The hub takes the torque of a robot's elbow gear, up to 113 N m both ways, into the upper arm. Datum is the joint axis and the bearing's inner face, outward positive.

- Gear cup: its bottom, 4 mm thick, lies at 0 on the inner side. Bore Ø16, eight M5 × 12 screws on Ø24 coming from inside, two Ø3 pins on Ø27.
- Bearing inner ring: bore Ø35, from 0 to 15, eight M4 threads on Ø45.
- Upper arm: flat seat at 21 with a Ø26 hole. Eight M4 screws on Ø45 run through it into the bearing ring, and two Ø5 pins lie on the same circle.

For a motor change, a Ø13 washer must come out along the axis. Afterwards the way is closed with a standard M16 × 1.5 taper plug, 10 mm long, since there is grease inside. Count on friction of 0.15. 400 a year.

Cup, bearing and arm must turn about one axis, so the hub is a stepped turned piece with a fit for each: a Ø16 nose, a Ø35 body and a Ø26 pilot. The bearing's and the cup's fits are cut in one chucking.

The cup's screws decide the material. In steel an M5 takes 9 N m and pulls 9 kN, so eight hold 8 × 9,000 × 0.15 × 0.012 = 130 N m, more than the peak of 113. In aluminium, at 60 % of the torque, they would hold only 78. Hence C45, blackened.

A flange of Ø58, 6 mm thick, fills the space between bearing and arm. The M4 screws clamp straight through it, and reamed holes take both pairs of pins.

The bore is Ø13.5, just enough for the washer, and its outer end is threaded M16 for the plug.

The model, in CadQuery:

```python
"""A3 hub. z points outward along the joint's axis; the brief's datum, the bearing's inner face, lies at z = -2."""

import math
import cadquery as cq

LEAD = 0.5
SLIP = 0.02

# Cup
CUP_BORE = 16
BOSS_THICK = 4
BOSS_PCD = 24
BOSS_SCREWS = 8
BOSS_SCREW = (5, 12)  # size and length
PIN = (3, 8)  # two dowels, whose reamed holes the set is ordered with
PIN_PCD = 27

# Bearing
BEARING_BORE = 35
BEARING_WIDE = 15
INNER_PCD = 45
ARM_SCREW = 4

HUB = 58
PILOT = 26
DOWEL = 5
BEARING_SEAT = -2
HUB_FACE = 19
HUB_BORE = 13.5
HUB_PLUG = (16, 10)
THREAD = {4: (0.7, 4.5), 5: (0.8, 5.5), 16: (1.5, 17)}  # M16 is fine, for plugs and sockets
DRILL_POINT = 140
HUB_TOP = HUB_FACE + 4


def drilled(steps):
    """The solid of a hole with its mouth at height 0, from its steps (radius, height) down to the drill's point."""
    r, z = steps[-1]
    tip = z - r / math.tan(math.radians(DRILL_POINT / 2))
    points = [(0, 0.2), (steps[0][0], 0.2), *steps, (0, tip)]
    return cq.Workplane("XZ").polyline(points).close().revolve(360, (0, 0, 0), (0, 1, 0)).val()


def tapped(size, grip):
    """A thread for a screw that goes in by grip."""
    pitch = THREAD[size][0]
    thread = grip + 1.6 * pitch
    core = (size - pitch) / 2
    return drilled([(size / 2, -thread), (core, -thread), (core, -thread - 1.6 * pitch)])


def reamed(d, depth):
    return drilled([(d / 2, -depth), (d / 2 - 0.1, -depth), (d / 2 - 0.1, -depth - 0.6)])


def pin_depth(length, boss_thick):
    """How deep a flexspline's dowels stand in the piece that it drives; their ends lie just under its screws' heads."""
    return length - boss_thick + 0.3


flange = BEARING_SEAT + BEARING_WIDE
nose, body, pilot = (CUP_BORE - SLIP) / 2, (BEARING_BORE - SLIP) / 2, (PILOT - SLIP) / 2
rim, bottom = HUB / 2, BEARING_SEAT - 3

hub = (
    cq.Workplane("XZ")
    .polyline([
        (HUB_BORE / 2, bottom),
        (nose - LEAD, bottom), (nose, bottom + LEAD),
        (nose, BEARING_SEAT),
        (body - LEAD, BEARING_SEAT), (body, BEARING_SEAT + LEAD),
        (body, flange),
        (rim - LEAD, flange), (rim, flange + LEAD),
        (rim, HUB_FACE - LEAD), (rim - LEAD, HUB_FACE),
        (pilot, HUB_FACE),
        (pilot, HUB_TOP - LEAD), (pilot - LEAD, HUB_TOP),
        (HUB_BORE / 2, HUB_TOP),
    ])
    .close()
    .revolve(360, (0, 0, 0), (0, 1, 0))
)

face = cq.Workplane("XY", origin=(0, 0, HUB_FACE))
seat = cq.Plane(origin=(0, 0, BEARING_SEAT), xDir=(1, 0, 0), normal=(0, 0, -1))

# Arm screws
hub = (
    hub.copyWorkplane(face)
    .polarArray(INNER_PCD / 2, 0, 360, 8)
    .hole(THREAD[ARM_SCREW][1], HUB_FACE - flange)
)

# Arm dowels
hub = (
    hub.copyWorkplane(face)
    .polarArray(INNER_PCD / 2, 22.5, 360, 2)
    .hole(DOWEL, HUB_FACE - flange + 0.5)
)

# Flexspline dowels
dowel = reamed(PIN[0], pin_depth(PIN[1], BOSS_THICK) + 0.3)
hub = hub.cut(
    cq.Workplane(seat)
    .polarArray(PIN_PCD / 2, 0, 360, 2)
    .eachpoint(lambda loc: dowel.moved(loc), True)
)

# Plug
hub = hub.cut(cq.Workplane(obj=tapped(*HUB_PLUG)).translate((0, 0, HUB_TOP)))

# Flexspline screws
screw = tapped(BOSS_SCREW[0], BOSS_SCREW[1] - BOSS_THICK)
result = hub.cut(
    cq.Workplane(seat)
    .polarArray(BOSS_PCD / 2, 22.5, 360, BOSS_SCREWS)
    .eachpoint(lambda loc: screw.moved(loc), True)
)
```
